A folding grip hangs on a fixed post under a toy remote, and a coil spring pushes it up into its click stops. We need the piece at the post's end that the spring stands on.

Heights are from the post's end, down positive. A 2.2 mm tapping screw goes up into the post; its head is 4.2 mm across and 1.83 mm high. The spring is 11.4 mm outside, of 1 mm wire, and pushes down with about 20 N. Inside it the grip's sleeve, 8.9 mm across, can drop 0.8 mm and must then be stopped by this piece. Another spring slides past at 3.0 mm and must not touch the screw. The space round the post is 24 mm across.

Indoor use, turned by hand many times. Quantity: 400,000 a year.

Height is what is scarce here: 3.0 mm less the 1.83 mm head leaves 1.17 mm. A plastic disc that thin would creep under a constant 20 N, so I use steel.

At 0.8 mm thickness the screw's head keeps about 0.37 mm from the passing spring. The load acts at 5.2 mm radius and the head holds at 2.1 mm. That gives 20 × 3.1 / (2π × 2.1) = 4.7 N mm for each millimetre of edge, and 6 × 4.7 / 0.8² = 44 MPa, which mild steel bears easily.

An outside diameter of 12 mm carries the whole coil with 0.3 mm to spare, and the face inside the coil stops the sleeve. The hole is 2.5 mm, for the 2.2 mm screw. A flat ring can be pierced and blanked in one stroke from galvanised strip, so it needs no later plating.

The part in CadQuery (millimetres):

```python
"""Grip washer."""

import cadquery as cq

REMOTE_SCREW = (2.2, 8, 4.2, 1.83)
GRIP_WASHER, GRIP_WASHER_THICKNESS = 12, 0.8


def clearance(screw):
    return screw[0] + 0.3


outer = GRIP_WASHER
inner = clearance(REMOTE_SCREW)
height = GRIP_WASHER_THICKNESS

result = cq.Workplane("XY").circle(outer / 2).circle(inner / 2).extrude(height)
```
